- Closes the top of a hot water dispenser's front body, over mains wiring. Users pour water into a tank right behind it, and some goes astray.
- Datum: the body's rim (z 0), the centreline, the front tips (y 0).
- Body outline: 150 wide, 76 deep, cheeks of 24 radius, with a hollow 20 deep between them for the cup.
- Front panel, inner face at y 22.5: carries a catch 7.5 wide that projects 1.4 backward. Its flat underside is at z -15.5, its sloping top ends at z -11.
- Rear wall, outer face at y 72: two screw bosses at x ±30, z -7.5, for 2.9 screws.
- Steel side skins, kept down by this cover: their rear edges hook forward at x ±64.3, from y 76 to 72.3. There the rear wall has a notch for each skin's earth tab, from x ±63.1 to ±65.1 and from the rim down to z -13.2.
- A hot hose inside rises to z 0.
- The tank's front stands at y 77.8, and its lid is level with z 5.5.
- It comes off for service with the tank removed.
- Load: a hand leaning on it. Quantity: 50,000 a year.

It lies over live parts, so it is moulded in ABS V0, matt, pulled upright with slides for the cross holes. It is 5.5 high to line up with the lid. The roof is 2.5 thick, which leaves 3 mm over the hose, and the top edge is rounded by 1 mm.

Stray water comes from behind. An apron 128 wide and 2.5 thick therefore hangs outside the rear wall and laps it by 16.5 mm, so water runs down the outside. Its two ends set that depth. There the notches for the earth tabs reach 13.2 mm below the rim: an apron that laps the wall by 12.5 mm would stop 0.7 mm short of their foot, and water that drips off it could get in over the wiring. This one ends 3.3 mm below the notches. That alone doesn't close them: the apron covers only about 0.8 of their 2 mm width, and the slit of 0.3 to 0.5 mm between apron and steel hooks leads straight into the rest. So each notch must also be filled with silicone sealant round the earth tab, flush with the rear wall, once the skins are in and before the cover goes on. The sealant is a neutral-cure one, which doesn't corrode the earth contacts, and it must skin over first, or it glues on a cover that has to come off for service. A skin that is taken out later needs its notch sealed afresh. Water must be poured down this seam on a first sample, and the inside checked. The two screws pass through this apron and are hidden by the tank.

The front has no visible fixing. A loop 16 wide reaches 19.5 below the rim, and its 8 mm window snaps over the panel's catch with 0.25 mm of play below. The catch is only 1.4 deep, so with the two screws out the whole cover slides back off it. No tool has to reach the loop.

CAD program (CadQuery, mm):

```python
"""Top cover. Here z counts from the table: the body's rim, z 0 in the brief, is at RIM_Z = 316.5."""

import cadquery as cq

WIDTH = 150
HEIGHT = 322
CHEEK_R = 24
TIP_R = 4
BAY_DEEP, BAY_R, BAY_FLAT = 20, 51, 12  # the hollow for the cup
SEAM_Y = 76
WALL, THIN = 2.5, 2
CAP_H, EDGE_R = 5.5, 1  # top cover and lid
RIM_Z, CEILING_Z = HEIGHT - CAP_H, HEIGHT - WALL
CATCH_PLAY = 0.25
WALL_Y = 69.5
BACK_Y = WALL_Y + WALL
CLEAR = 3.3
LOOP_W = 16
LOOP_T = 1.8
LOOP_END = 297
CATCH_Z = 301
CATCH_W = 8
CATCH_H = 5
APRON_X, APRON_Z, COVER_SCREWS = 64, 300, [(s * 30, 309) for s in (-1, 1)]  # the apron laps the rear wall and ends 3.3 below its notches, which must also be sealed


def front_plan(inset=0, back=SEAM_Y):
    """The body from above: two round cheeks with the bay between them."""
    return (
        cq.Sketch()
        .push([(0, (inset + back) / 2)])
        .rect(WIDTH - 2 * inset, back - inset)
        .reset()
        .vertices("<Y")
        .fillet(CHEEK_R - inset)
        .reset()
        .push([(0, BAY_DEEP - BAY_R)])
        .slot(2 * BAY_FLAT, 2 * (BAY_R + inset), mode="s")
        .reset()
        .vertices("<Y")
        .fillet(TIP_R - inset)
        .reset()
    )


def pad(x0, x1, y0, y1, z):
    """A rectangle at height z, ready to extrude."""
    return cq.Workplane("XY", origin=((x0 + x1) / 2, (y0 + y1) / 2, z)).rect(x1 - x0, y1 - y0)


front = BAY_DEEP + WALL + 0.2

cover = (
    cq.Workplane("XY", origin=(0, 0, RIM_Z))
    .placeSketch(front_plan())
    .extrude(CAP_H, taper=1)
    .faces(">Z")
    .edges()
    .fillet(EDGE_R)
)
hollow = (
    cq.Workplane("XY", origin=(0, 0, RIM_Z))
    .placeSketch(front_plan(WALL + 0.2, SEAM_Y - THIN))
    .extrude(CEILING_Z - RIM_Z)
)
cover = cover.cut(hollow)

# snap loop
loop = pad(-LOOP_W / 2, LOOP_W / 2, front - 0.15, front + LOOP_T, CEILING_Z).extrude(LOOP_END - CEILING_Z, taper=0.5)
catch = pad(-CATCH_W / 2, CATCH_W / 2, front - 3, front + 3, CATCH_Z - CATCH_PLAY).extrude(CATCH_H + CATCH_PLAY)
cover = cover.union(loop).cut(catch)

# an apron sheds spills; with its screws out, the cover slides back off its catch
gap = pad(2 - APRON_X, APRON_X - 2, BACK_Y + 1, SEAM_Y + 1, RIM_Z).extrude(CEILING_Z - RIM_Z)
apron = pad(-APRON_X, APRON_X, BACK_Y, BACK_Y + WALL, CEILING_Z).extrude(APRON_Z - CEILING_Z, taper=0.5)
screws = (
    cq.Workplane("XZ", origin=(0, SEAM_Y, 0))
    .pushPoints(COVER_SCREWS)
    .circle(CLEAR / 2)
    .extrude(SEAM_Y - BACK_Y)
)
cover = cover.cut(gap).union(apron).cut(screws)

result = cover
```
